In a spring-driven switch, three parts turn about one upright axis at a 5 mm steel shelf. Design the post that carries them. Heights are from the shelf's top face.

Above the shelf are a drive plate, from 5 to 17 mm, and on it a gear, from 17 to 34. Both have 20.1 mm bores and turn separately. An M8 bolt with a washer 24 mm across keeps them on.

Below, an insulating crossbar begins at −5.7 mm. It has a bore 12.1 mm wide and 22 deep, and must turn on the same axis. The shelf's hole is also 12.1 mm.

A spring pushes the plate sideways with up to 1,390 N, acting 19 mm above the shelf. While the gear winds this spring, its teeth are pushed sideways with up to about 1,150 N, 31 mm above the shelf, and on switching on the two forces act the same way. The pivots are greased. 1,500 a year.

Two separate pins, one above and one below the shelf, would each add their own error to the common axis. A single turned post keeps all three parts in line.

The upper journal is 20 mm in diameter. The spring bends it with 1,390 N × 14 mm above the collar, and the gear with 1,150 N × 26 mm. Even if both peaks came together, that would be 49 N m, about 63 MPa, so mild steel S235 is enough. It ends at 34.3 mm. The washer therefore clamps on the post and leaves the gear 0.3 mm of end play.

A collar 40 mm across and 5 mm high sets the plate's level. It also gives a broad seat on the shelf and a long circle for a weld.

The spigot below is 11.9 mm in diameter. It fits the shelf's hole and reaches 18 mm into the crossbar, short of the bore's bottom, with a chamfer to lead it in.

The M8 thread is 18 mm deep and stops above the root of the journal, where the bending is greatest.

The model, in build123d:

```python
"""Pivot post. The gear and the drive plate turn on its top, the crossbar on its spigot."""

from build123d import *

M8 = 8
SHAFT_Z = 503
SHAFT_D = 20
SHELF_Z = 438
GEAR_TOE = 31
GEAR_BACK = 48
DRIVE_T = 12
POST_THREAD = 18
FROM_TOP = (Align.CENTER, Align.CENTER, Align.MAX)
DRIVE_TOP = SHAFT_Z - GEAR_BACK
POST_TOP = SHAFT_Z - GEAR_TOE + 0.3


def holes(d, places, depth=16):
    with Locations(*places):
        Cylinder(d / 2, depth, align=FROM_TOP, mode=Mode.SUBTRACT)


def outline(*points, radius=0, mode=Mode.ADD):
    with BuildSketch() as shape:
        with BuildLine():
            Polyline(*points, close=True)
        make_face()
        if radius:
            fillet(shape.vertices(), radius)
    return add(shape.face() if shape.face().normal_at().Z > 0 else -shape.face(), mode=mode)


def turned(*points):
    """A solid of revolution about z, from its (radius, z) corners."""
    with BuildPart() as piece:
        with BuildSketch(Plane.XZ):
            outline(*points)
        revolve(axis=Axis.Z)
    return piece.part


def post_profile():
    r, collar, top = SHAFT_D / 2, DRIVE_TOP - DRIVE_T - SHELF_Z, POST_TOP - SHELF_Z
    return [(0, -24), (5, -24), (5.95, -23), (5.95, 0), (20, 0), (20, collar), (r, collar), (r, top - 0.5), (r - 0.5, top), (0, top)]


with BuildPart() as post:
    add(turned(*post_profile()))
    holes(M8, [Pos(0, 0, POST_TOP - SHELF_Z)], POST_THREAD)

result = post.part
```
